Four of these hold the first deck of a small indoor robot above its base plate.

What it meets:
- below, a steel plate 6.35 mm thick with a 9 mm hole, through which an M8 screw reaches 14 mm into the part;
- above, a steel deck 3.04 mm thick with a 9 mm hole. An M8 stud through it reaches 16 mm into the part and joins it to the next pillar;
- between the two faces, 127.5 mm.

What it bears: 200 N along its axis, either way, and 20 N sideways, when somebody pushes the robot until it is about to tip.

The fitter can only get at it from the side, and carries a 19 mm spanner. The yearly need is 1,200.

A part that is held from the side while M8 fasteners are tightened in both ends wants flats. Hexagon bar has them already, so it is sawn to length, faced, chamfered and tapped, with no milling. The 19.05 mm size suits the 19 mm spanner.

Length is the 127.5 mm between the plates. Each end is tapped 20 mm deep, which leaves 4 mm beyond the stud.

A chamfer of 0.5 mm leaves a round seat of 18 mm about the 9 mm hole, so the plates bear on a full ring.

Strength decides little. 20 N sideways with both ends clamped makes 20 x 127.5 / 2 = 1.3 N m, under 2 MPa in the hexagon. Aluminium is therefore enough, and it is anodised black.

The model, in CadQuery:

```python
"""Low pillar."""

import math
import cadquery as cq

EDGE, THREAD_DEPTH = 0.5, 2.5  # chamfer of turned ends; depth of blind threads, in diameters
PILLAR_AF = 19.05
LOW_PILLAR = 127.5

length = LOW_PILLAR
thread = 8

corner = PILLAR_AF / math.sqrt(3)
face, edge = PILLAR_AF / 2 - EDGE, corner - PILLAR_AF / 2 + EDGE + 1

turned = (
    cq.Workplane("XZ")
    .polyline([(0, 0), (face, 0), (face + edge, edge), (face + edge, length - edge), (face, length), (0, length)])
    .close()
    .revolve(360, (0, 0, 0), (0, 1, 0))
)

bar = (
    cq.Workplane("XY")
    .polygon(6, 2 * corner)
    .extrude(length)
    .intersect(turned)
    .faces(">Z")
    .workplane(origin=(0, 0, length))
    .hole(thread, THREAD_DEPTH * thread)
    .faces("<Z")
    .workplane(origin=(0, 0, 0))
    .hole(thread, THREAD_DEPTH * thread)
)

result = bar
```
